Design the body of a hand clamp that locks a turntable by gripping its rim.

- Datum: the turntable's axis, and the flat steel face that the body stands on.
- Turntable: aluminium, 228 mm radius, its rim between 12 and 27 mm above that face. It must turn freely when released.
- Base: a springy tongue 40 mm wide and 5 mm thick, reaching out to 252 mm from the axis. It may be drilled.
- Bought parts to carry: a lever with an M8 × 16 stud that presses on the rim from above, and a friction lining 36 × 20 × 3 mm that meets it from below.
- Load: 1.9 kN of pinch. Recoil peaks of 205 N m about the axis give 940 N along the rim at 218 mm radius.
- Outdoors, in rain.
- 150 a year.

The body has to reach round the rim and stay stiff under the pinch, which I raise from 1.9 to 3.2 kN so that the clamp also holds in rain. I saw 36 mm from 40 mm bright square bar in S235 and mill one mouth into it, so four faces need no machining.

The mouth is 22.5 mm deep and 19.3 mm high. It takes the 3 mm lining, 0.3 mm of air, the 15 mm rim and 1 mm above it. The rim enters by 20 mm and keeps 2.5 mm from the back. Tightening lifts the body on its tongue until the lining closes the 0.3 mm.

The upper jaw is 12 mm thick, which is also the length of the M8 thread for the lever. The lower jaw is 8.7 mm. Even without support from the tongue it sees 3.2 kN × 12.5 mm over 454 mm³, or 88 MPa.

Two M8 threads, 13 mm deep, enter the 17.5 mm back wall from below. They are 20 mm apart, so the recoil can't swivel the body.

Holding 940 N with 1.9 kN takes friction coefficients at stud and lining that add up to 0.49. Dry they give about 0.55, but wet only some 0.35, so in rain 1.9 kN would let the rim slip at about 670 N. The lever is therefore pulled to 3.2 kN in all weathers, which gives 1120 N wet. The bent tongue keeps some 0.33 kN off the lining, which at a wet coefficient of 0.2 costs 70 N, so the clamp holds about 1050 N. The M8 stud needs about 0.2 × 8 mm × 3.2 kN, or 5.1 N m. That is 64 N at the end of an 80 mm lever, an easy pull for one hand, and the operating instructions ask for it.

The body is painted against rust. Its threads, its underside and the lower jaw's upper face are masked, so that paint doesn't use up the 0.3 mm of air. The lining is glued to that bare jaw.

CAD program (FreeCAD, mm):

```python
"""Yaw clamp. Stands on its tongue at z = 0, with the turntable's axis along z, and pinches the turntable's rim between its lined lower jaw and the lever's stud."""

import FreeCAD as App
import Part
from FreeCAD import Vector

SLEW_H = 12
TABLE_D, TABLE_T = 456, 15
CLAMP_BAR, CLAMP_W, CLAMP_MOUTH, CLAMP_TAP, CLAMP_DRILL = 40, 36, 22.5, 13, 17
CLAMP_Y = (TABLE_D - CLAMP_BAR) / 2  # y counts outward from the turntable's axis
JAW_PAD, JAW_GAP = (CLAMP_W, CLAMP_BAR / 2, 3), 0.3  # the lever draws this lining up against the rim
CLAMP_JAWS = (SLEW_H - JAW_GAP - JAW_PAD[2], SLEW_H + TABLE_T + 1)  # above the face that the body stands on
CLAMP_SCREWS = [(x, CLAMP_Y + (CLAMP_MOUTH + CLAMP_BAR) / 2) for x in (-10, 10)]
LOCK_Y = (CLAMP_Y + TABLE_D / 2) / 2
LOCK_D = 8  # the lever is pulled to 3.2 kN, which holds the rim in rain too

clamp = Part.makeBox(CLAMP_W, CLAMP_BAR, CLAMP_BAR, Vector(-CLAMP_W / 2, CLAMP_Y, 0))
clamp = clamp.cut(Part.makeBox(CLAMP_W, CLAMP_MOUTH, CLAMP_JAWS[1] - CLAMP_JAWS[0], Vector(-CLAMP_W / 2, CLAMP_Y, CLAMP_JAWS[0])))
clamp = clamp.cut(Part.makeCylinder(LOCK_D / 2, CLAMP_BAR - CLAMP_JAWS[1], Vector(0, LOCK_Y, CLAMP_JAWS[1])))  # M8
for x, y in CLAMP_SCREWS:
    clamp = clamp.cut(Part.makeCylinder(8 / 2, CLAMP_TAP, Vector(x, y, 0)))  # M8
    clamp = clamp.cut(Part.makeCylinder(6.8 / 2, CLAMP_DRILL, Vector(x, y, 0)))

result = clamp
Part.show(result)
```
